A small gripper has to hang square to a robot's tool axis, so that it points down while the wrist is level.

Origin: the centre of the tool face, z out along the tool axis.

- Tool face: four M5 threads on a 31.5 mm circle at 45°, a 5.01 mm hole, 5.5 mm deep, at x -15.75 for a 5 mm pin that is pressed into the bracket, and a centring ring of 15.97 mm that stands 5 mm out.
- Gripper: mounting face 66 × 36 mm, in the plane x 42, its long side along z and centred at z 50. Four M4 threads, 44 mm apart along z and 22 mm across. It points along +x.
- The gripper's 5 mm cable needs a clip with an M6 screw near the gripper, on the side away from it.
- Gripper and workpiece weigh 1.5 kg, centred 90 mm beyond the mounting face. Allow three times their weight.
- Both hole patterns must be true to each other.
- Yearly quantity 1,000; coolant splash.

Two faces at a right angle make this an angle bracket: laser-cut plate with one bend. Milling it from solid would waste most of the block.

The plate is S355, 44 mm wide and 6.35 mm thick. Three times 1.5 kg is 44 N, at 132 mm from the tool axis 5.8 N m. Through the centring hole that gives about 5,800 / 188 mm³ = 31 MPa, so strength is ample. The thickness also gives the clip's M6 thread and the pressed pin about 6 mm of hold.

The inside bend radius is 11 mm. It ends at z 17, clear of the gripper's lower screws at z 28. The leg runs to z 86, past the gripper's end at 83.

All holes are drilled after bending, in one jig, so the bend's error doesn't shift them. It would still tilt the gripper: half a degree moves the load's centre, 90 mm out, by 0.8 mm. So the bend is trued to 90° ± 0.5° against a square before drilling. The 16 mm centring hole and the pin hole are reamed. Zinc plating guards against coolant.

The model, in OpenSCAD:

```openscad
// Gripper bracket.

$fn = 96;
eps = 0.01;

PLAY = 0.03;  // a pressed pin's hole is this much under the pin
CLEAR_M4 = 4.5;
CLEAR_M5 = 5.5;

function polar(radius, angle) = [radius * cos(angle), radius * sin(angle)];

function bolt_circle(diameter, count, start = 0) =
    [for (k = [0 : count - 1]) polar(diameter / 2, start + 360 * k / count)];

function corners(width, height) =
    [for (s = [[1, 1], [-1, 1], [-1, -1], [1, -1]]) [s[0] * width / 2, s[1] * height / 2]];

function arc(centre, radius, from, to, steps = 24) =
    [for (k = [0 : steps]) centre + polar(radius, from + (to - from) * k / steps)];

TOOL_SCREWS = bolt_circle(31.5, 4, 45);
TOOL_PIN = [-15.75, 0];
BRACKET_W = 44;
BRACKET_T = 6.35;
BRACKET_R = 11;
BRACKET_DROP = 42;
BRACKET_L = 86;
BRACKET_BORE = 16;
GRIPPER_OUT = 50;
GRIPPER_SCREWS = corners(22, 44);

BRACKET_TOP = -24;
BRACKET_CLIP_SEAT = [BRACKET_DROP - BRACKET_T, 8, 43];

// Round holes: depth below the plane z = 0.
module drilled(spots, d, depth) {
    for (spot = spots)
        translate([spot[0], spot[1], -depth])
            cylinder(d = d, h = depth + eps);
}

// The side view of a bracket: its foot lies on y = 0 from start to corner, where its leg rises.
module bent_angle(start, corner, height, thickness, radius) {
    bend = [corner - thickness - radius, thickness + radius];
    polygon(concat(
        [[start, 0]],
        arc(bend, radius + thickness, -90, 0),
        [[corner, height], [corner - thickness, height]],
        arc(bend, radius, 0, -90),
        [[start, thickness]]
    ));
}

module gripper_bracket_cuts() {
    translate([0, 0, BRACKET_T]) {
        // flange screw holes
        drilled(TOOL_SCREWS, CLEAR_M5, BRACKET_T + 1);
        // dowel hole
        drilled([TOOL_PIN], 5 - PLAY, BRACKET_T + 1);
        // centring hole
        drilled([[0, 0]], BRACKET_BORE, BRACKET_T + 1);
    }
    // clip thread
    translate(BRACKET_CLIP_SEAT)
        rotate([0, -90, 0])
            drilled([[0, 0]], 6, BRACKET_T + 2);
    // gripper screw holes
    translate([BRACKET_DROP, 0, GRIPPER_OUT])
        rotate([90, 0, 90])
            drilled(GRIPPER_SCREWS, CLEAR_M4, BRACKET_T + 1);
}

difference() {
    rotate([90, 0, 0])
        linear_extrude(height = BRACKET_W, center = true)
            bent_angle(BRACKET_TOP, BRACKET_DROP, BRACKET_L, BRACKET_T, BRACKET_R);
    gripper_bracket_cuts();
}
```
